This piston rod carries one end of a tool plate on an air cylinder and is drawn against it by an M6 cap screw, tightened to 5 N m, that reaches 11.3 mm into its nose. Taking the piston shoulder as datum, the plate's back face is at 74.8 mm and the floor of its seat at 77.8; the seat is 10.4 mm wide between two parallel walls, with a 12.1 mm round mouth 1.2 deep. A 12 mm ball bushing works between 7 and 52 mm and a lip seal between 38 and 58, both fitted over the nose, and behind the shoulder sits a 14 mm piston stack with a 7 mm hole and a 60° countersink, 2 deep. Thrust is 344 N out and 264 N back, with up to 3.2 N m of bending, and 5,000 are needed a year.

The screw would spin a plain round nose as it tightens. I cut two flats on the nose, 10.2 mm across and 2 mm long, which lie between the seat's walls. They run out at 30° so that the seal's lip and the balls pass them unharmed.

The M6 thread is 14.5 deep, more than the screw's reach, and keeps 2.1 mm of steel under each flat. At 5 N m the screw clamps with about 5 / (0.2 x 0.006) = 4.2 kN, far above the 264 N pull.

The rod is turned from 100Cr6 and induction hardened only where the balls run, so nose and tail stay soft for tapping and riveting. It is ground to 11.96 mm and chromed to 12 g6. Its 6.97 mm tail is flared to 9.3 mm in the piston's countersink.

The model, in FreeCAD:

```python
"""Rod B."""

from math import radians, tan
import FreeCAD as App
import Part
from FreeCAD import Vector

STROKE = 15
ROD = 12
GAP = 12.8  # plate to housing, retracted
LEAD_IN = 0.5  # radial size of the chamfers that seals and balls pass
LEAD_ANGLE = 30
LEAD_L = LEAD_IN / tan(radians(LEAD_ANGLE))
DRILL_POINT = 140
M6 = (6, 1, 5)
THREAD_MOUTH = 0.1
RING_MARGIN = 1.8
RING_T = 1.2
TAIL = 7
BUSH_L = 30
COVER_X = RING_MARGIN + RING_T
BUSH_AT = 7
SPIGOT_L = 2.5
HOLDER_X = COVER_X + BUSH_AT + BUSH_L + SPIGOT_L
POCKET_AT = 1.5
BUMPER_T = 3
BUMPER_X = HOLDER_X + POCKET_AT
PISTON_X = BUMPER_X + BUMPER_T + STROKE
PISTON_A_L = 11
PISTON_B_L = 3
FLARE_L = 2
FLARE_D = TAIL + 2 * FLARE_L * tan(radians(LEAD_ANGLE))
TAIL_L = PISTON_A_L + PISTON_B_L
CHANNEL_W = 10.4
ROD_SEAT_DEPTH = 3
ROD_GROUND = ROD - 0.04  # 12 g6 with its chrome
TAIL_D = TAIL - 0.03
ROD_B_L = PISTON_X + GAP + ROD_SEAT_DEPTH
KEY_AF, KEY_L = CHANNEL_W - 0.2, 2  # two flats on rod B's nose
ROD_THREAD_DEPTH, ROD_DRILLED = 14.5, 16.5
CENTRE_D, CENTRE_DEPTH = 3, 1.5


def half_section(points):
    """Half the section of a round piece, from its (diameter, z) corners."""
    corners = [Vector(d / 2, 0, z) for d, z in points]
    return Part.Face(Part.makePolygon(corners + corners[:1]))


def point_length(d, angle=DRILL_POINT):
    return d / 2 / tan(radians(angle / 2))


def cone_length(large, small, angle):
    """Of a cone between two diameters, at this angle to its axis."""
    return (large - small) / 2 / tan(radians(angle))


def tapped_hole(thread, depth, drilled, angle=DRILL_POINT):
    """A countersunk tapped hole, from z = 0 down."""
    major, _, drill = thread
    section = half_section([(0, 0), (major + 2 * THREAD_MOUTH, 0), (major, -THREAD_MOUTH), (major, -depth), (drill, -depth),
                            (drill, -drilled), (0, -drilled - point_length(drill, angle))])
    return section.revolve(Vector(0, 0, 0), Vector(0, 0, 1), 360)


def rod_section(length, tail=TAIL_L, flare=FLARE_D):
    """A rod from its nose at z = -length over the piston shoulder at z = 0 to the riveted tail."""
    return half_section([(0, -length), (ROD_GROUND - 2 * LEAD_IN, -length), (ROD_GROUND, LEAD_L - length), (ROD_GROUND, 0), (TAIL_D, 0),
                         (TAIL_D, tail - FLARE_L), (flare, tail), (CENTRE_D, tail), (0, tail - CENTRE_DEPTH)])


def ramped_flat(height, start, end, side=1):
    """The cut for a flat on a rod's +x or -x side, with a ramp at each end for the seal's lip and the balls."""
    run = cone_length(ROD, 2 * height, LEAD_ANGLE)
    section = half_section([(side * ROD, start - run), (side * 2 * height, start), (side * 2 * height, end), (side * ROD, end + run)])
    return section.translated(Vector(0, -ROD, 0)).extrude(Vector(0, 2 * ROD, 0))


rod = rod_section(ROD_B_L).revolve(Vector(0, 0, 0), Vector(0, 0, 1), 360)

hole = tapped_hole(M6, ROD_THREAD_DEPTH, ROD_DRILLED)
hole.Placement = App.Placement(Vector(0, 0, -ROD_B_L), App.Rotation(Vector(1, 0, 0), 180))
rod = rod.cut(hole)

for side in (-1, 1):
    rod = rod.cut(ramped_flat(KEY_AF / 2, -ROD_B_L, KEY_L - ROD_B_L, side))

result = rod
Part.show(result)
```
